Four of these a year, one on top of each diagonal of a truss beam. The pad gives the diagonal a level landing to which the upper members are screwed.

Datum: the pad's top face and the centre of the diagonal's end. From below comes a 35 mm square mild-steel tube, 3 mm thick, at 43° to the level and cut level. On top lie 2 mm of slotted shims, a 10 mm plate and a 35 mm square tie tube that runs in the diagonal's own upright plane. Two M8 screws come down through all of them, 50 mm either side of the centre, and reach 10 mm below the pad's top face. No nuts are to be held beneath.

The tie pulls lengthwise with up to 0.5 kN. It works in a vacuum; the diagonal's tube has its own 4 mm vent hole.

A flat 8 mm mild-steel plate, laser-cut to 128 x 50 mm with 5 mm corners, does the job and welds straight to the tube.

Cut level at 43°, the 35 mm tube leaves a footprint 51 mm long. The screws at ±50 mm therefore pass about 20 mm clear of it, and the 128 mm length leaves 14 mm beyond each. The 50 mm width gives a 7.5 mm land on both sides of the tube for the fillet weld.

Both holes are tapped M8 through the plate, so that nobody has to hold nuts from beneath. Eight millimetres of thread in steel is ample for 0.5 kN, and the screws come out 2 mm below. I tap after welding, so that heat and spatter can't spoil the threads. The top stays plain, as the shims take up height errors.

The part in OpenSCAD (millimetres):

```openscad
// Apex pad. Its origin lies in the middle of the underside; the top face, the brief's datum, is at z = 8.

$fn = 96;

STEEL_T = 8;  // thickness of the pad
TIE_APEX_BOLTS = [22, 122];
PAD_L = 128;
PAD_W = 50;
CORNER_R = 5;
BOLT_D = 8;
eps = 0.01;

module rounded_rectangle(l, w, r) {
    offset(r) square([l - 2 * r, w - 2 * r], center = true);
}

module hole(d, depth) {
    translate([0, 0, -depth - eps]) cylinder(d = d, h = depth + 2 * eps);
}

difference() {
    linear_extrude(STEEL_T) rounded_rectangle(PAD_L, PAD_W, CORNER_R);

    for (along = TIE_APEX_BOLTS)
        translate([along - (TIE_APEX_BOLTS[0] + TIE_APEX_BOLTS[1]) / 2, 0, STEEL_T])
            hole(BOLT_D, STEEL_T);
}
```
